Fingers must be kept out of a small belt drive under the lifting slide of a lab robot. The drive hangs below a flat deck. From the lift screw's axis, the deck runs 121 mm left, 34 mm right and 21 mm forward, with its front right corner cut off at 14 mm. A fixed wall closes the back, starting 13.5 mm behind the axis. Two pulleys, 23 mm across, turn at the axis and 95 mm to its left; they and the shaft ends reach 17 mm below the deck. A table that travels with the drive lies 26 mm below it. Two M2.5 screws come down through the deck 36 and 60 mm left and 17.2 mm forward. The guard must come off toward the front with the belt and pulleys left in place. Four are needed a year.

With the back already walled, the guard can be a tray open at the top and behind. It then slides forward past both pulleys once its two screws are out.

I mill it from 6061. Folded sheet would be lighter, but it would need added nuts, while a solid front wall 7.5 mm thick takes the M2.5 threads directly, 6 mm deep. The outline follows the deck, including the cut corner.

It is 25 mm deep, 1 mm clear of the table. The 2 mm floor leaves 23 mm inside, about 6 mm below the shaft ends. The front wall's inner face is 13.5 mm from the pulleys' centre line, 2 mm clear of their flanges. The rear edge stops 0.3 mm short of the fixed wall, so the guard seats against the deck and not against the wall. Inner corners of 3.2 mm radius let a 6 mm cutter do the pocket.

The model, in build123d:

```python
"""Belt guard. Open above and behind: it pulls off to the front, and leaves the belt and both pulleys free."""

import math
from build123d import *

METRIC = {1.6: (0.35, 1.8, 3.5, 3, 1.6, 1.5), 2: (0.4, 2.4, 4.3, 3.8, 2, 1.5), 2.5: (0.45, 2.9, 5, 4.5, 2.5, 2), 3: (0.5, 3.4, 6, 5.5, 3, 2.5),
          4: (0.7, 4.5, 8, 7, 4, 3), 5: (0.8, 5.5, 9.5, 8.5, 5, 4), 6: (1, 6.6, 11, 10, 6, 5)}
DRILL_POINT = 140
DOWN = (0, 0, -1)


def on_z(z, spots):
    return [(x, y, z) for x, y in spots]


Z_RAIL_BACK = 16
Z_FOOT_BACK = Z_RAIL_BACK - 0.5
BELT_BOX_X, BELT_BOX_Y, BELT_BOX_H, BELT_BOX_TOP, GUARD_FLOOR = (-121, 34), (-21, 22), 31, 6, 2
BELT_ROOM_X, BELT_ROOM_HALF = (-119, 25), 13.5
BELT_BOX_STEP, BELT_BOX_BEVEL = -34, 14
GUARD_HOLES = [(-60, -17.2), (-36, -17.2)]


def block(xs, ys, zs, mode=Mode.ADD):
    with Locations((min(xs), min(ys), min(zs))):
        Box(*(abs(b - a) for a, b in (xs, ys, zs)), align=Align.MIN, mode=mode)


def sink(spots, way, *profile):
    """Cuts a round hole at each spot. The profile is (diameter, depth) from the mouth inward."""
    tool = Solid.revolve(Face(Wire.make_polygon([(0, 0, 0), *((d / 2, 0, depth) for d, depth in profile)] + [(0, 0, profile[-1][1])] * (profile[-1][0] > 0))), 360, Axis.Z)
    add([Plane(origin=spot, z_dir=way).location * tool for spot in spots], mode=Mode.SUBTRACT)


def point_of(d, angle=DRILL_POINT):
    return d / 2 / math.tan(math.radians(angle / 2))


def tap(spots, way, m, depth, through=False):
    pitch = METRIC[m][0]
    core, drilled = m - pitch, depth + 3 * pitch
    sink(spots, way, (m, 0), (m, depth), *([] if through else [(core, depth), (core, drilled), (0, drilled + point_of(core))]))


def round_corners(sketch, *spots):
    """Rounds the sketch's corner nearest to each (x, y, radius)."""
    for x, y, radius in spots:
        fillet(sketch.vertices().sort_by_distance((x, y, 0))[0], radius)


def outline(points):
    """A face with these corners, whichever way round they run."""
    area = sum(a[0] * b[1] - b[0] * a[1] for a, b in zip(points, points[1:] + points[:1]))
    return Face(Wire.make_polygon(points if area > 0 else points[::-1]))


def belt_box_plan():
    (x0, x1), (y0, y1), back = BELT_BOX_X, BELT_BOX_Y, Z_FOOT_BACK
    with BuildSketch() as plan:
        add(outline([(x0, y0), (x1 - BELT_BOX_BEVEL, y0), (x1, y0 + BELT_BOX_BEVEL), (x1, back), (BELT_BOX_STEP, back), (BELT_BOX_STEP - y1 + back, y1), (x0, y1)]))
        round_corners(plan, (x0, y0, 3), (x0, y1, 3), (BELT_BOX_STEP, back, 8))
    return plan.sketch


depth = BELT_BOX_H - BELT_BOX_TOP
with BuildPart() as p:
    extrude(belt_box_plan(), amount=-depth)
    block(BELT_BOX_X, (BELT_ROOM_HALF - 0.3, BELT_BOX_Y[1]), (-depth, 0), Mode.SUBTRACT)
    with BuildSketch() as room:
        add(outline([(x, y) for x, ys in zip(BELT_ROOM_X, (1, -1)) for y in (-BELT_ROOM_HALF, BELT_BOX_Y[1])[::ys]]))
        fillet(room.vertices(), 3.2)
    extrude(amount=GUARD_FLOOR - depth, mode=Mode.SUBTRACT)
    tap(on_z(0, GUARD_HOLES), DOWN, 2.5, 6)

result = p.part
```
